This is the fixed foot of a six-axis welding robot. Datum: the slewing axis at the sole, x forward, y left.

- Below: four M16 threads on a 300 mm square; 12 mm dowels at (100, 150) and (−100, −150), whose distance strays by 0.1.
- Above: the slewing reducer's face at height 146, with a 150 mm pilot and nine M10 threads on a 118 mm circle, the first at 30°. It is greased from this side, 36 mm from the axis. The turning link starts at height 154; a 6 mm slot in its rim points straight to the rear at the axis's zero, and a gauge must drop from it into the foot.
- Middle: a cable tube enters from below, with a 60 mm spigot, a 92 mm flange and four M5 screws on a 78 mm circle. Under the deck, 81 mm from the axis, M6 screws hold a cable clip at 110° and a twin clamp at 250°; an M4 screw holds an earth lug at (−73, 0).
- Rear: a 220 × 120 mm plug plate at x = −238, its lower edge 8 mm up.
- A 22 mm stop pin stands 34 mm deep at (−205, 0), its mouth at height 150. It can be hit with 27 kN, 32 mm above the mouth.

Reducer torque peaks at 1,100 N·m. Expect spatter and dust. 400 a year.

The stop pin decides the material. 27 kN at 32 mm is 860 N·m at the socket's mouth, so I use ductile iron. A sand casting round one core gives the drum, the cable room and the rear tunnel in one piece, and all seats are then milled.

The pin's socket sits in a 60 mm boss, tied into the tunnel's 20 mm roof. A 10 mm knock-out hole runs through under it. The drum's wall is about 8 mm. The deck is 16 mm thick under the reducer's pilot and 12 mm further out. Its milled underside ends 83 mm from the axis, only 2 mm past the twin clamp's screw, so nearly half of that clamp has no seat and it can rock. The core must leave a pad under the whole clamp, out to 110 mm from the axis, milled level with the rest.

The foot is 22 mm thick, milled to 20 mm under its bolts. One dowel gets a reamed hole and the other a slot 12.02 mm wide and 1 mm longer, pointing at the first, which absorbs the 0.1 mm. M10 jacking threads sit beside the foot bolts.

Behind the plug plate is a 192 × 92 mm window with eight M4 threads round it. Grease enters by an M12 port in the left side and rises to the reducer's face. The tube's seat has a stepped mouth for an O-ring.

The part in build123d (millimetres):

```python
"""Base."""

import math
from typing import NamedTuple
from build123d import *

class Holes(NamedTuple):
    """Holes that are made from one side, with their mouths at that level. kind: through, blind, tap, tap through, ream, ream through."""

    side: str
    at: float
    spots: list
    d: float
    depth: float
    kind: str = "through"
    fine_pitch: float = 0


class Seat(NamedTuple):
    """Room that is milled from one side, from its floor up. kind: face, pocket, window, or fit (bored, with a lead-in)."""

    side: str
    at: float
    height: float
    outlines: list
    kind: str = "pocket"


def ring(circle, count, start=0.0, u=0.0, v=0.0):
    """Even spots on a bolt circle."""
    turns = [math.radians(start + 360 * k / count) for k in range(count)]
    return [(u + circle / 2 * math.cos(t), v + circle / 2 * math.sin(t)) for t in turns]


def grid(du, dv, u=0.0, v=0.0):
    """The four corners of a rectangle."""
    return [(u + a * du / 2, v + b * dv / 2) for a, b in ((1, 1), (-1, 1), (-1, -1), (1, -1))]


def rounds(d, spots=((0, 0),)):
    """Round outlines."""
    return [[(u, v, d / 2)] for u, v in spots]


def oblong(u0, u1, v0, v1, r):
    """A rounded rectangle, as its corner circles."""
    return [(u1 - r, v0 + r, r), (u1 - r, v1 - r, r), (u0 + r, v1 - r, r), (u0 + r, v0 + r, r)]


def grown(circles, by, u=0.0, v=0.0):
    """An outline offset outward, and moved."""
    return [(a + u, b + v, r + by) for a, b, r in circles]


def bends(circles):
    """The arcs of a band laid anticlockwise round circles (u, v, radius), as (u, v, radius, start, sweep); a negative radius is a hollow."""
    normals = [math.atan2(b[1] - a[1], b[0] - a[0]) - math.acos((a[2] - b[2]) / math.dist(a[:2], b[:2])) for a, b in zip(circles, circles[1:] + circles[:1])]
    return [(*c, normals[k - 1], math.copysign((math.copysign(1, c[2]) * (normals[k] - normals[k - 1])) % math.tau, c[2])) for k, c in enumerate(circles)]


def on_arc(arc, share):
    u, v, r, start, sweep = arc
    return u + r * math.cos(start + sweep * share), v + r * math.sin(start + sweep * share)


def seat_for(size):
    """The diameter of the seat for a pilot; the boring head ends at 100."""
    return size + MILLED_PLAY * (size > 100)


def zero_mark(side, face, start, end):
    """A slot in a link's face. At the axis's zero it lines up with one in the next link, and a gauge drops into both."""
    return Seat(side, face + (-MARK_DEPTH if side[0] == "+" else MARK_DEPTH), MARK_DEPTH, [[(*start, MARK_WIDTH / 2), (*end, MARK_WIDTH / 2)]])


def pin_socket(face, d):
    """The bored socket of a stop pin, in the middle of its face."""
    (u, v, _), = face.outlines[0]
    return Seat(face.side, face.at + (-PIN_DEPTH if face.side[0] == "+" else PIN_DEPTH), PIN_DEPTH, rounds(d, [(u, v)]), "fit")


def hole_and_slot(dowels):
    """What takes a pair of dowels: a reamed hole for the second, and for the first a slot that points at it, so that their distance may stray."""
    (u, v), other = dowels.spots
    du, dv = ((b - a) * DOWEL_TRAVEL / 2 / math.dist((u, v), other) for a, b in zip((u, v), other))
    r, deep = (dowels.d + PILOT_PLAY) / 2, dowels.depth + 0.5 * dowels.kind.endswith("through")
    return dowels._replace(spots=[other]), Seat(dowels.side, dowels.at + (-deep if dowels.side[0] == "+" else deep), deep, [[(u - du, v - dv, r), (u + du, v + dv, r)]])


def sealed_pilot(side, face, d, depth, u=0.0, v=0.0):
    """A pilot bore whose stepped mouth holds an O-ring."""
    way = -1 if side[0] == "+" else 1
    return [Seat(side, face + way * GLAND_DEPTH, GLAND_DEPTH, rounds(d + 2 * GLAND_WIDTH, [(u, v)])), Seat(side, face + way * depth, depth - GLAND_DEPTH, rounds(seat_for(d), [(u, v)]), "fit")]


PITCH = {3: 0.5, 4: 0.7, 5: 0.8, 6: 1.0, 8: 1.25, 10: 1.5, 12: 1.75, 16: 2.0}
CORE = {3: 2.5, 4: 3.3, 5: 4.2, 6: 5.0, 8: 6.8, 10: 8.5, 12: 10.2, 16: 14.0}
CLEAR = {3: 3.4, 4: 4.5, 5: 5.5, 6: 6.6, 8: 9.0, 10: 11.0, 12: 13.5, 16: 18.0}
DRILL_POINT = 140
PILOT_PLAY = 0.02
MILLED_PLAY = 0.04  # seats over 100 are milled to the top of H7, and gauged
DOWEL_TRAVEL = 1  # a dowel's slot is this much longer than wide
LEAD_IN = 0.5
STOCK = 3  # on machined faces of castings
GLAND_WIDTH = 3.4
GLAND_DEPTH = 1.9
MARK_WIDTH, MARK_DEPTH = 6, 4
GREASE_WAY = 6
TOP_THICKNESS = 18
FOOT_PITCH, JACK_PITCH, FOOT_THICKNESS, FOOT_CORNER = 300, 260, 20, 20
FOOT = [c for (x, y), (a, b) in zip(grid(FOOT_PITCH, FOOT_PITCH), ring(2 * 459, 4, 90)) for c in ((x, y, FOOT_CORNER), (a, b, -300))]
DECK_TOP, DECK_UNDER, BASE_REAR = 150, 130, -238
DRUM = [(0, 10), (155, 10), (154.5, 23), (151, 27), (148, 144), (146, 150), (141, DECK_TOP + STOCK), (0, DECK_TOP + STOCK)]
DRUM_ROOM = [(0, -40), (139, -40), (143, -STOCK), (140.5, 131), (134, 138), (92, 138), (80, DECK_UNDER - STOCK), (0, DECK_UNDER - STOCK)]
REAR_BOX, REAR_BOX_TOP = oblong(BASE_REAR - 5, -60, -118, 118, 14), 135
J1_CARRIER, J1_CARRIER_Z = 150, 146
TUBE_OUTSIDE = 60
PIN_D = 22
PIN_DEPTH = 34
J1_STOP, STOP_BOSS, STOP_BOSS_UNDER, TUNNEL_ROOF = (-205, 0), 60, 112, 115  # the roof is a 20 mm slab from wall to wall
TOP_PLATE_THREADS = Holes("+Z", TOP_THICKNESS, grid(FOOT_PITCH, FOOT_PITCH), 16, TOP_THICKNESS, "tap through")
TOP_PLATE_DOWELS = Holes("+Z", TOP_THICKNESS, [(100, 150), (-100, -150)], 12, TOP_THICKNESS, "ream through")
BASE_SOLE = Seat("-Z", 0, STOCK + 1, [oblong(BASE_REAR - 8, 174, -174, 174, 4)], "face")
BASE_UNDER_DECK = Seat("-Z", DECK_UNDER, STOCK + 1, rounds(172))
BASE_TUBE_SEAT = sealed_pilot("-Z", DECK_UNDER, TUBE_OUTSIDE, 18)
BASE_CARRIER_HOLES = Holes("-Z", DECK_UNDER, ring(118, 9, 30), CLEAR[10], J1_CARRIER_Z - DECK_UNDER)
BASE_TUBE_THREADS = Holes("-Z", DECK_UNDER, ring(78, 4, 45), 5, 10, "tap")
BASE_EARTH_THREAD = Holes("-Z", DECK_UNDER, [(-73, 0)], 4, 7.5, "tap")
BASE_DOWEL_HOLE, BASE_DOWEL_SLOT = hole_and_slot(Holes("-Z", 0, TOP_PLATE_DOWELS.spots, TOP_PLATE_DOWELS.d, FOOT_THICKNESS + 2, "ream through"))
BASE_DECK = Seat("+Z", DECK_TOP, STOCK + 1, rounds(300), "face")
BASE_PILOT = Seat("+Z", J1_CARRIER_Z, DECK_TOP - J1_CARRIER_Z, rounds(seat_for(J1_CARRIER)), "fit")
BASE_BOLT_FACES = Seat("+Z", FOOT_THICKNESS, 4, [[(math.copysign(JACK_PITCH / 2, x), y, 9), (x, y, 16)] for x, y in TOP_PLATE_THREADS.spots])
BASE_BOLT_HOLES = Holes("+Z", FOOT_THICKNESS, TOP_PLATE_THREADS.spots, CLEAR[16], FOOT_THICKNESS)
BASE_JACK_THREADS = Holes("+Z", FOOT_THICKNESS, grid(JACK_PITCH, FOOT_PITCH), 10, FOOT_THICKNESS, "tap through")
BASE_STOP_FACE = Seat("+Z", DECK_TOP, STOCK + 1, rounds(STOP_BOSS + 4, [J1_STOP]))
BASE_STOP_SOCKET = pin_socket(BASE_STOP_FACE, PIN_D)
BASE_KNOCK_OUT = Holes("+Z", BASE_STOP_SOCKET.at, [J1_STOP], 10, BASE_STOP_SOCKET.at - STOP_BOSS_UNDER)
BASE_MARK = zero_mark("+Z", DECK_TOP, (-181, 0), (-172, 0))
GREASE_RISER, GREASE_Z = (0, 36), 138
BASE_GREASE_FACE = Seat("+Y", 145, 5, rounds(20, [(0, GREASE_Z)]))
BASE_GREASE_THREAD = Holes("+Y", BASE_GREASE_FACE.at, [(0, GREASE_Z)], 12, 14, "tap")
BASE_GREASE_WAY = Holes("+Y", BASE_GREASE_FACE.at, BASE_GREASE_THREAD.spots, CORE[12], BASE_GREASE_FACE.at - GREASE_RISER[1], "blind")
BASE_GREASE_RISER = Holes("+Z", J1_CARRIER_Z, [GREASE_RISER], GREASE_WAY, J1_CARRIER_Z - GREASE_Z, "blind")
BASE_CLAMP_R, BASE_CLAMP_TURNS = 81, (110, 250)  # under the deck, a clip for the harness and leads and a twin clamp for welding cable and gas hose
BASE_CLAMP_THREADS = Holes("-Z", DECK_UNDER, [ring(2 * BASE_CLAMP_R, 1, turn)[0] for turn in BASE_CLAMP_TURNS], 6, 11, "tap")
BASE_REAR_FACE = Seat("-X", BASE_REAR, 8, [oblong(-122, 122, -6, 140, 4)], "face")
BASE_WINDOW = Seat("-X", BASE_REAR + 12, 12, [oblong(-96, 96, 22, 114, 11)], "window")
BASE_PLATE_THREADS = Holes("-X", BASE_REAR, [(y, z) for y in (-101, -30, 41, 101) for z in (15, 121)], 4, 7, "tap")
PLANES = {"X": Plane.YZ, "Y": Plane.XZ, "Z": Plane.XY}


def way(side):
    """The unit vector toward a side."""
    return Vector(*((1 if side[0] == "+" else -1) * (side[1] == axis) for axis in "XYZ"))


def flat(axis, at):
    """The plane square to an axis at that level; it is drawn in with the other two coordinates, in their order."""
    return PLANES[axis].offset(-at if axis == "Y" else at)


def facing(side, at, u=0.0, v=0.0):
    """A place at that level whose Z points toward the side."""
    plane = flat(side[1], at)
    return Plane(plane.from_local_coords((u, v)), plane.x_dir, way(side)).location


def wrap(circles):
    """The face inside an outline of circles and the tangents between them."""
    if len(circles) == 1:
        return Face(Wire.make_circle(circles[0][2], Plane(origin=circles[0][:2])))
    arcs = bends(circles)
    edges = [(Edge.make_three_point_arc(on_arc(a, 0), on_arc(a, 0.5), on_arc(a, 1)), Edge.make_line(on_arc(a, 1), on_arc(b, 0))) for a, b in zip(arcs, arcs[1:] + arcs[:1])]
    return Face(Wire([edge for pair in edges for edge in pair]))


def prism(axis, start, end, circles):
    return Solid.extrude(flat(axis, start) * wrap(circles), way("+" + axis) * (end - start))


def layered(axis, layers, ruled=False):
    """A solid lofted through layers (level, outline)."""
    return Solid.make_loft([(flat(axis, at) * wrap(circles)).outer_wire() for at, circles in layers], ruled)


def half_section(points):
    """The face that a round piece is revolved from."""
    return Face(Wire.make_polygon([(r, 0, z) for r, z in points]))


def spun(points, place=Location()):
    return place * Solid.revolve(half_section(points), 360, Axis.Z)


def core_size(holes):
    """The drill that goes ahead of a tap or reamer."""
    if holes.kind.startswith("tap"):
        return holes.d - holes.fine_pitch if holes.fine_pitch else CORE[holes.d]
    return round(holes.d - (0.2 if holes.d < 10 else 0.4) * holes.kind.startswith("ream"), 1)


def drilled_depth(holes):
    """How deep the drill's full diameter goes."""
    return holes.depth + {"tap": 2 * PITCH.get(holes.d, 0), "ream": 1}.get(holes.kind, 0.5)


def point_length(d):
    return d / 2 / math.tan(math.radians(DRILL_POINT / 2))


def hollow_of(feature):
    """The solids that a pattern of holes or a seat takes away."""
    if isinstance(feature, Holes):
        r, core, deep = feature.d / 2, core_size(feature) / 2, drilled_depth(feature)
        blind = [(0, -deep - point_length(2 * core)), (core, -deep), (core, -feature.depth), (r, -feature.depth)]
        points = (blind if feature.kind in ("blind", "tap", "ream") else [(0, -deep), (r, -deep)]) + [(r, 0.3), (0, 0.3)]
        return [spun(points, facing(feature.side, feature.at, *spot)) for spot in feature.spots]
    if feature.kind == "fit":
        top = feature.height
        return [spun([(0, 0), (r, 0), (r, top - LEAD_IN), (r + LEAD_IN + 0.2, top + 0.2), (0, top + 0.2)], facing(feature.side, feature.at, u, v)) for (u, v, r), in feature.outlines]
    return [Solid.extrude(flat(feature.side[1], feature.at) * wrap(circles), way(feature.side) * feature.height) for circles in feature.outlines]


def machine(*features):
    """Cuts seats and holes from the part that is being built."""
    if features:
        add([solid for feature in features for solid in hollow_of(feature)], mode=Mode.SUBTRACT)


def base_body():
    """The base as its pattern shapes it, parted at the sole."""
    with BuildPart() as body:
        add(layered("Z", [(-STOCK, grown(FOOT, 0.6)), (19, FOOT), (21, grown(FOOT, -0.8)), (22, grown(FOOT, -3))], ruled=True))
        revolve(half_section(DRUM), Axis.Z)
        add(layered("Z", [(z, grown(REAR_BOX, -inset)) for z, inset in ((-STOCK, 0), (REAR_BOX_TOP - 7, 2.8), (REAR_BOX_TOP - 2, 4.6), (REAR_BOX_TOP, 9))], ruled=True))
        add(spun([(0, 130), (STOP_BOSS / 2 + 0.5, 130), (STOP_BOSS / 2, DECK_TOP + STOCK), (0, DECK_TOP + STOCK)], Pos(*J1_STOP)))
    return body.part


def base_room():
    """The core: the drum's room and the cable tunnel."""
    with BuildPart() as room:
        revolve(half_section(DRUM_ROOM), Axis.Z)
        add(prism("X", BASE_REAR + 11, -80, oblong(-105, 105, 8, TUNNEL_ROOF, 12)))
        add(prism("Z", STOP_BOSS_UNDER, DECK_TOP, [(*J1_STOP, STOP_BOSS / 2), (-160, 0, 16)]), mode=Mode.SUBTRACT)
        add(prism("Y", 78, 150, oblong(-13, 13, DECK_UNDER - STOCK - 1, DECK_TOP, 8)), mode=Mode.SUBTRACT)  # a rib for the grease way
    return room.part


with BuildPart() as base:
    add(base_body())
    add(base_room(), mode=Mode.SUBTRACT)
    machine(BASE_SOLE, BASE_UNDER_DECK, *BASE_TUBE_SEAT, BASE_CARRIER_HOLES, BASE_TUBE_THREADS, BASE_EARTH_THREAD, BASE_CLAMP_THREADS, BASE_DOWEL_HOLE, BASE_DOWEL_SLOT)
    machine(BASE_DECK, BASE_PILOT, BASE_BOLT_FACES, BASE_BOLT_HOLES, BASE_JACK_THREADS)
    machine(BASE_STOP_FACE, BASE_STOP_SOCKET, BASE_KNOCK_OUT, BASE_MARK)
    machine(BASE_REAR_FACE, BASE_WINDOW, BASE_PLATE_THREADS)
    machine(BASE_GREASE_FACE, BASE_GREASE_WAY, BASE_GREASE_RISER)
    machine(BASE_GREASE_THREAD)

result = base.part
```
